Carries a servomotor's rotor, brake hub and encoder. Positions in mm from the mounting face, drive end positive; all keys in one line.
- Coupling: 35 diameter, z 3 to 79; key 10 x 8 x 60 centred at 44; M12 draw screw.
- Seal lips: 38 diameter, z 1 to -6.
- Bearings: 40 bore, z -13 to -31; 30 bore, z -254 to -270.
- Brake hub: 48 bore, z -46 to -71; key 14 x 9 x 22.
- Core, 48 bore, bonded, between shrunk discs of 47.8 bore: z -128 to -240; key 14 x 9 x 90 centred at -184.
- Encoder hub: 10 bore, seated at z -276, room to -297; key 3 x 3 x 8 centred at -281.5; M5 screw.
- Loads: 1470 N across at z 44, 490 N along, 28 N m peak, 35 N m braking, 2000 r/min.
- 3000 a year.

Parts arrive from both ends, so the largest diameter belongs in the middle. A 54 mm collar from z = -71 to -128 stops the brake hub on one side and the core's front disc on the other. From there the seats step down to 35 mm at the drive end and 10 mm at the tail, and each part passes the seats before its own. Four circlip grooves hold the two bearings, brake hub and core.

Strength is no issue. In the front bearing's groove, 37.5 mm across, 1470 N at 57 mm gives 84 N m and 16 MPa. C45 is ample, and it can be induction-hardened where the seal lips run.

The shaft is turned from bar. Its four keyways are milled in one line, which ties encoder zero to the magnet poles. The seats are then ground in one holding, between centres, to run true. A plain tapped hole would rest on a centre by the sharp edge of its thread, so each has a 60-degree countersink, 16 mm across at the M12 hole and 7 mm at the M5. Outside the threads these give the centres cones 3.5 mm and 1.7 mm deep, and 21.5 mm and 8.3 mm of thread remain below them. The core seat is 47.9 mm, leaving 0.1 mm for epoxy. The output keyway is cut to 9.97 mm and grips its key.

The model, in build123d:

```python
"""Shaft."""

import functools
import math
from build123d import *

PITCH = {2.5: 0.45, 3: 0.5, 4: 0.7, 5: 0.8, 6: 1.0, 8: 1.25, 12: 1.75}
TAP_DRILL = {2.5: 2.05, 3: 2.5, 4: 3.3, 5: 4.2, 6: 5.0, 8: 6.8, 12: 10.2}
DRILL_POINT = 140
BEARING_GRIP = 0.01  # k5
ROTOR_PLAY = 0.1  # filled with epoxy; the glass band round the rotor's magnets is then turned true between centres
STACK = 100
Z_STACK = -134
CORE_SEAT = 48
BALANCE_T = 6
FRONT_BEARING, Z_FRONT_BEARING = (40, 80, 18), -13  # 6208: bore, outside, width
REAR_BEARING, Z_REAR_BEARING = (30, 62, 16), -254  # 6206
SEAL_BORE = 38
Z_FRONT_BOSS = Z_FRONT_BEARING - FRONT_BEARING[2]
Z_REAR_SEAT = Z_REAR_BEARING - REAR_BEARING[2]
Z_BRAKE = -39
BRAKE_FLANGE = 7
BRAKE_SEAT = 48
BRAKE_HUB_L = 25
Z_BRAKE_HUB = Z_BRAKE - BRAKE_FLANGE
CLIPS = {17: (1, 16.2, 1.1, 3.8, 2.3, 1.7), 30: (1.5, 28.6, 1.6, 5, 3.5, 2), 40: (1.75, 37.5, 1.85, 6, 4.4, 2.5), 48: (1.75, 45.5, 1.85, 6.7, 5, 2.5)}
SHAFT_D, Z_SHAFT_END, Z_SHAFT_SHOULDER, SHAFT_END_TAP = 35, 79, 3, 25
Z_TRACK_END, COLLAR_D, REAR_STEP_D = -7, 54, 38
Z_BALANCE_END = Z_STACK - STACK - BALANCE_T
Z_CORE_SEAT_END = Z_BALANCE_END - 6
STUB_D, Z_HUB, Z_SHAFT_TAIL, TAIL_SCREW, TAIL_TAP = 10, -276, -296, 5, 10  # the encoder's seat
CENTRE_ANGLE, END_CENTRE_D, TAIL_CENTRE_D = 60, 16, 7  # countersinks that carry the shaft between centres, clear of the threads
OUTPUT_KEY = (10, 8, 60, 5, 44, SHAFT_D)
BRAKE_KEY = (14, 9, 22, 5.5, Z_BRAKE_HUB - BRAKE_HUB_L / 2, BRAKE_SEAT)
CORE_KEY = (14, 9, 90, 5.5, Z_STACK - STACK / 2, CORE_SEAT)
HUB_KEY = (3, 3, 8, 1.8, Z_HUB - 5.5, STUB_D)
KEY_GRIP = 0.03
HUB_PLAY = 0.02


def tan(angle):
    return math.tan(math.radians(angle))


def rounded_polygon(points):
    """A sketch through (x, y) corners; a third number rounds that corner."""
    with BuildSketch() as shape:
        with BuildLine():
            Polyline(*[p[:2] for p in points], close=True)
        make_face()
        for x, y, radius in (p for p in points if len(p) == 3):
            fillet(shape.vertices().sort_by_distance((x, y, 0))[0], radius)
    return shape.sketch


def half_section(points):
    """A sketch to revolve about Z, from (radius, z) corners."""
    return Plane.XZ * rounded_polygon(points)


def ring_section(bore, outside, top, length, edge=0):
    """The half section of a ring that reaches from z = top down by length, with broken edges."""
    with BuildSketch() as section:
        with Locations((bore / 2, top)):
            Rectangle((outside - bore) / 2, length, align=(Align.MIN, Align.MAX))
        if edge:
            chamfer([v for v in section.vertices() if v.X > 0], edge)
    return Plane.XZ * section.sketch


def drill_depth(size, thread_depth):
    return thread_depth + 2 * PITCH[size]


def point_length(d):
    return d / 2 / tan(DRILL_POINT / 2)


@functools.cache
def blind_hole(d, depth, thread=0, thread_depth=0):
    """What a drill, and after it a tap or reamer, takes away below z = 0."""
    mouth = [(thread / 2, 0), (thread / 2, -thread_depth), (d / 2, -thread_depth)] if thread else [(d / 2, 0)]
    with BuildPart() as hole:
        revolve(half_section([(0, 0), *mouth, (d / 2, -depth), (0, -depth - point_length(d))]), Axis.Z)
    return hole.part


def tapped_hole(size, thread_depth):
    return blind_hole(TAP_DRILL[size], drill_depth(size, thread_depth), size, thread_depth)


def facing_rear(x, y, z):
    return Location((x, y, z), (0, 180, 0))


def facing_up(x, height, z):
    return Location((x, height, z), (-90, 0, 0))


def clip_groove(size, face, way):
    """Floor diameter, rear wall and width of the groove for a circlip that lies along way from z = face."""
    _, floor, width, *_ = CLIPS[size]
    return floor, min(face, face + way * width), width


Z_COLLAR = Z_BRAKE_HUB - BRAKE_HUB_L
SHAFT_STEPS = [(SHAFT_D, Z_SHAFT_END, Z_SHAFT_SHOULDER), (SEAL_BORE, Z_SHAFT_SHOULDER, Z_TRACK_END),
               (FRONT_BEARING[0] + BEARING_GRIP, Z_TRACK_END, Z_FRONT_BOSS), (BRAKE_SEAT, Z_FRONT_BOSS, Z_COLLAR),
               (COLLAR_D, Z_COLLAR, Z_STACK + BALANCE_T), (CORE_SEAT - ROTOR_PLAY, Z_STACK + BALANCE_T, Z_CORE_SEAT_END),
               (REAR_STEP_D, Z_CORE_SEAT_END, Z_REAR_BEARING), (REAR_BEARING[0] + BEARING_GRIP, Z_REAR_BEARING, Z_HUB),
               (STUB_D - HUB_PLAY, Z_HUB, Z_SHAFT_TAIL)]
SHAFT_GROOVES = [clip_groove(FRONT_BEARING[0], Z_FRONT_BEARING, 1), clip_groove(BRAKE_SEAT, Z_BRAKE_HUB, 1),
                 clip_groove(CORE_SEAT, Z_BALANCE_END, -1), clip_groove(REAR_BEARING[0], Z_REAR_SEAT, -1)]
KEYS = [OUTPUT_KEY, BRAKE_KEY, CORE_KEY, HUB_KEY]
SHAFT_LEAD_IN = 0.8


def shaft_outline(stock=(0,) * len(SHAFT_STEPS)):
    """(radius, z) from the drive end to the tail; each seat has a lead-in on the side that its part comes from."""
    outline = []
    for (d, front, rear), more in zip(SHAFT_STEPS, stock):
        r, e = d / 2 + more, SHAFT_LEAD_IN + more
        outline += [(r - e, front), (r, front - e)] if front >= Z_COLLAR else [(r, front)]
        outline += [(r, rear + e), (r - e, rear)] if rear < Z_COLLAR else [(r, rear)]
    return outline


def key_place(key):
    """The middle of the keyway's floor."""
    _, _, _, depth, middle, seat = key
    return facing_up(0, seat / 2 - depth, middle)


def keyway_width(key):
    return key[0] - (KEY_GRIP if key == OUTPUT_KEY else 0)


with BuildPart() as shaft:
    revolve(half_section([(0, Z_SHAFT_END), *shaft_outline(), (0, Z_SHAFT_TAIL)]), Axis.Z)
    for floor, rear, width in SHAFT_GROOVES:
        revolve(ring_section(floor, COLLAR_D, rear + width, width), Axis.Z, mode=Mode.SUBTRACT)
    for key in KEYS:
        with BuildSketch(Plane(key_place(key))):
            SlotOverall(key[2], keyway_width(key), rotation=90)
        extrude(amount=key[1], mode=Mode.SUBTRACT)
    with Locations((0, 0, Z_SHAFT_END)):
        add(tapped_hole(12, SHAFT_END_TAP), mode=Mode.SUBTRACT)
    with Locations(facing_rear(0, 0, Z_SHAFT_TAIL)):
        add(tapped_hole(TAIL_SCREW, TAIL_TAP), mode=Mode.SUBTRACT)
    for d, end, way in ((END_CENTRE_D, Z_SHAFT_END, -1), (TAIL_CENTRE_D, Z_SHAFT_TAIL, 1)):
        tip = end + way * d / 2 / tan(CENTRE_ANGLE / 2)
        revolve(half_section([(0, end), (d / 2, end), (0, tip)]), Axis.Z, mode=Mode.SUBTRACT)

result = shaft.part
```
